This swinging beam carries a drone's slung load. Datum: its 16 mm pivot pin, with (across, up) in mm when shut.

- The sling, up to 16 mm thick, hangs at (24, 0). Rated load 2,350 N, proof load 7,060 N; it must stay put while swinging 30°.
- The free end rests on a latch bar at (100, −24): 18 mm in diameter, with only its top left in a 16 mm wide notch. Turned a quarter, the bar clears everything up to 2.5 mm past its axis.
- The load then pulls the beam open by 85°, until it meets an 8 mm pin at (−2, 30).
- Pushed up by hand, it turns the bar aside and latches. An 8 mm pin at (72, 5.5) stops it.
- A sensor 8 mm across needs metal at (58, −5).
- Side plates stand 40 mm apart, cut away from 14 to 48 mm across, where the sling hangs.
- Wet, outdoors. Forty a year.

The nose rubs on a hard latch bar and the sling wears the saddle, so I want hardenable steel: 42CrMo4 plate, 12.7 mm thick, which passes the 16 mm notch with room. The laser cuts the outline, the pivot hole is finished to 16.02 mm, and the pad under the nose is ground after hardening. Zinc keeps off rust.

Proof load bends the beam most under the sling: 7,060 N × 24 × 76 / 100 = 129 N m. The section there is 21 mm deep, with its two upper corners rounded to 5 mm, which gives about 160 MPa.

- The saddle has a 9 mm radius and a 40° flank, so a sling at 30° can't climb out.
- The nose reaches 1.5 mm past the bar's axis: enough to rest on its crest, and still 1 mm clear when the bar turns.
- A 50° ramp on the nose pushes the bar aside on closing. The beam can rise 1.2° beyond shut, so the bar can spring back under it.
- A tail behind the pivot meets the opening stop.

Square edges on the saddle could cut a loaded sling, so both edges of the saddle and its flank are milled to a 5 mm radius before hardening. With square edges the proof stress would be 138 MPa; the rounding raises it to about 160 MPa, which the steel bears easily. The rounding runs out on the beam's top about 45 mm across, short of the sensor's target, which begins at 54 mm.

CAD program (CadQuery, mm):

```python
"""Hook, shut. x runs across and y up; the origin lies 85 mm above the sling, so the pivot is at (-24, -85)."""

import math
import cadquery as cq

HOOK_PIVOT = (-24, -85)
HOOK_PIN_D = 16
HOOK_T = 12.7
HOOK_BOSS_R = 15
HOOK_DEPTH = 30
HOOK_TAIL, TAIL_DROOP = (36, 14), 20
SADDLE_R, SADDLE_FLANK = 9, 40  # a sling that swings 30 degrees stays in the saddle
SADDLE_ROUND = 5  # on both edges of the saddle and its flank, which would cut the sling if they were square
SADDLE_PROUD = 0.02
LATCH_AT = (76, -109)
LATCH_D = 18
LATCH_BITE = 1.5
NOSE_PAD = 12
NOSE_LAND = 0.6
NOSE_RAMP = 50


def polar(r, angle):
    return r * math.cos(math.radians(angle)), r * math.sin(math.radians(angle))


def saddle_arc(r):
    """The middle and the end of the saddle's arc, which starts at its left wall and ends at the foot of the flank."""
    middle, foot = polar(r, 225 + SADDLE_FLANK / 2), polar(r, SADDLE_FLANK - 90)
    return [(x, HOOK_PIVOT[1] + y) for x, y in (middle, foot)]


NOSE_TIP, NOSE_SEAT = LATCH_AT[0] + LATCH_BITE, LATCH_AT[1] + LATCH_D / 2


def hook_blank(stock=0):
    """The ramp on the nose turns the latch aside when the hook is pushed shut; if the nose isn't home, the latch throws it back open.
    The pad under it is ground after hardening; stock is what the laser leaves there."""
    y, z = HOOK_PIVOT
    ramp = [(NOSE_TIP - (z - NOSE_SEAT - NOSE_LAND) / math.tan(math.radians(NOSE_RAMP)), z, 6), (NOSE_TIP, NOSE_SEAT + NOSE_LAND)]
    pad = [(NOSE_TIP, NOSE_SEAT - stock), (NOSE_TIP - NOSE_PAD, NOSE_SEAT - stock), (NOSE_TIP - NOSE_PAD - 6, NOSE_SEAT + 1.5, 6)]
    lip = (SADDLE_R / math.sin(math.radians(SADDLE_FLANK)), z, 6)
    corners = [lip, *ramp, *pad, (20, z - HOOK_DEPTH, 30), (y + 12, z - HOOK_DEPTH, 12)]

    # the back runs from the last corner towards (y - 10, z - 10) and ends where it meets the boss
    lean = math.atan2(HOOK_DEPTH - 10, 22)
    reach = 10 * (math.sin(lean) + math.cos(lean))
    back = polar(HOOK_BOSS_R, 270 - math.degrees(lean) + math.degrees(math.acos(reach / HOOK_BOSS_R)))

    blank = (
        cq.Workplane("XY")
        .moveTo(-SADDLE_R, z)
        .threePointArc(*saddle_arc(SADDLE_R))
        .polyline([c[:2] for c in corners] + [(y + back[0], z + back[1])], includeCurrent=True)
        .threePointArc((y, z + HOOK_BOSS_R), (y + HOOK_BOSS_R, z))
        .close()
        .extrude(HOOK_T)
    )
    for cx, cy, r in (c for c in corners if len(c) == 3):
        blank = blank.edges("|Z").edges(cq.selectors.NearestToPointSelector((cx, cy, HOOK_T / 2))).fillet(r)

    tail = (
        cq.Workplane(cq.Plane(origin=(y, z, 0), xDir=(*polar(1, TAIL_DROOP), 0), normal=(0, 0, 1)))
        .center(-HOOK_TAIL[0] / 2, 0)
        .slot2D(HOOK_TAIL[0] + HOOK_TAIL[1], HOOK_TAIL[1])
        .extrude(HOOK_T)
    )
    return blank.union(tail)


def saddle_plate():
    """A plate with only the saddle in it, a hair proud of the hook all round, so that their faces cross and don't merely touch.
    The saddle's walls run on straight, so that their rounding leaves the hook short of the sensor's target."""
    z, r, flank = HOOK_PIVOT[1], SADDLE_R - SADDLE_PROUD, math.radians(SADDLE_FLANK)
    top, low, side = z + 40, z - 40, 100
    return (
        cq.Workplane("XY", origin=(0, 0, -SADDLE_PROUD))
        .moveTo(-r, top)
        .lineTo(-r, z)
        .threePointArc(*saddle_arc(r))
        .lineTo(r / math.sin(flank) + (top - z) / math.tan(flank), top)
        .lineTo(side, top)
        .lineTo(side, low)
        .lineTo(-side, low)
        .lineTo(-side, top)
        .close()
        .extrude(HOOK_T + 2 * SADDLE_PROUD)
    )


pin_hole = cq.Workplane("XY", origin=(*HOOK_PIVOT, -1)).circle((HOOK_PIN_D + 0.02) / 2).extrude(HOOK_T + 2)

hook = (
    saddle_plate()
    .edges("%CIRCLE")
    .fillet(SADDLE_ROUND)  # runs on along the saddle's walls
    .intersect(hook_blank())
    .cut(pin_hole)
)

result = hook
```
